The operator behind our robot needs a stop button and a reset button at hand. Design the housing for both. People hit a stop button hard, up to 200 N, and the robot is tall and short: the blow must not tip it over.

Datum is the floor below the rear face of the rig's post. The wheels touch the floor 512 and 790 mm ahead of it. The post is 30 mm wide with an 8 mm slot up its middle, which takes M4 nuts anywhere. The stop button should sit about 1,160 mm up. It needs a 22.3 mm hole, is 40 mm across and 39 mm high in front of it, and reaches 47 mm behind. The reset button needs a 16.2 mm hole and 24 mm behind. One lead comes up the post from below, with a plug 14 mm wide. We build 20 a year.

The blow has to aim between the wheels. Their middle is 651 mm ahead of the post. The button's seat is 40 mm behind it and 1,159 mm up, so the push should lean atan(691 / 1,159) = 31 degrees from the vertical. The top of the box slopes to suit.

The same line meets the post 43 mm below the box's middle, between its two lugs, so a blow presses the box on instead of prising it off.

The box is printed in ABS with 3 mm walls, 40 × 96 mm and 72 mm deep, open toward the post. It prints lying on its back face, which holds the reset button.

Two 4 mm lugs take M4 screws into the slot. The upper one reaches high, with its screw 76 mm above the middle, because the button's head comes up to 65 mm and a key must pass over it. A 15 mm hole in the underside passes the plug.

The part in build123d (millimetres):

```python
"""Stop box. Open toward the post. It holds the operator's stop button, and the button that resets the safety relay.

The origin is the box's middle on the post's rear face, 1,135 mm above the floor; y points up, and z to the rear, away from the post.
"""

from build123d import *

SIDES = (1, -1)


def corners(x, y):
    return [(x, y), (-x, y), (-x, -y), (x, -y)]


WALL = 3
CLEAR = {2.5: 2.9, 3: 3.4, 4: 4.5, 5: 5.5, 6: 6.6, 8: 9}  # ISO 273, medium
PLUG_WAY = 15
PROFILE = 30
STATION = (40, 96, 72)
STATION_SLOPE = 31
STATION_LUGS = [(0, 76), (0, -56)]
STATION_WAY = (8, 34)
STATION_STOP_AT, STATION_RESET_Y = 47, -24  # down the slope; on the back
X = Vector(1, 0, 0)
Y = Vector(0, 1, 0)
CUT = Mode.SUBTRACT
LOW = (Align.CENTER, Align.CENTER, Align.MIN)


def frame(origin, z, x=None):
    """A place at origin whose z and x point as given."""
    z = Vector(z)
    return Plane(origin, x_dir=x or (Y if abs(z.X) > 0.9 else X), z_dir=z).location


def rounds(d, z0, z1, at=((0, 0),), on=Location(), mode=Mode.ADD):
    """Round bosses, or holes, from z0 to z1 above the face "on"."""
    with Locations(*[on * Pos(x, y, min(z0, z1)) for x, y in at]):
        Cylinder(d / 2, abs(z1 - z0), align=LOW, mode=mode)


def holes(d, z0, z1, at=((0, 0),), on=Location()):
    rounds(d, z0, z1, at, on, CUT)


def outline(points, radius=0, on=Plane.XY):
    """A sketch of a polygon with rounded corners."""
    turning = sum(a[0] * b[1] - b[0] * a[1] for a, b in zip(points, [*points[1:], points[0]]))
    with BuildSketch(on) as sketch:
        Polygon(*(points if turning > 0 else points[::-1]), align=None)
        if radius:
            fillet(sketch.vertices(), radius)
    return sketch.sketch


ON_SLOPE = Pos(0, STATION[1] / 2) * Rot(STATION_SLOPE - 90, 0, 0)
STOP_SEAT, RESET_SEAT = ON_SLOPE * Pos(0, -STATION_STOP_AT), Pos(0, STATION_RESET_Y, STATION[2])

width, high, deep = STATION
with BuildPart() as box:
    for inset, mode in ((0, Mode.ADD), (WALL, CUT)):
        with BuildPart(mode=mode):
            extrude(outline(corners(width / 2 - inset, high / 2 - inset), 4 - inset), amount=deep - inset)
            split(bisect_by=Plane(ON_SLOPE).offset(-inset), keep=Keep.BOTTOM)
    for (_, y), side in zip(STATION_LUGS, SIDES):
        with BuildSketch() as lug:
            add(outline([(x, v) for x, vs in ((PROFILE / 2, (0, y + 7 * side)), (-PROFILE / 2, (y + 7 * side, 0))) for v in vs], 5))
            Rectangle(width, high - 2 * WALL - 2, mode=CUT)
        extrude(lug.sketch, amount=4)
    holes(22.3, 0, -WALL, on=STOP_SEAT)
    holes(16.2, 0, -WALL, on=RESET_SEAT)
    holes(CLEAR[4], 0, 4, STATION_LUGS)
    holes(PLUG_WAY, -WALL - 1, 1, on=frame((STATION_WAY[0], -high / 2, STATION_WAY[1]), -Y))

result = box.part
```
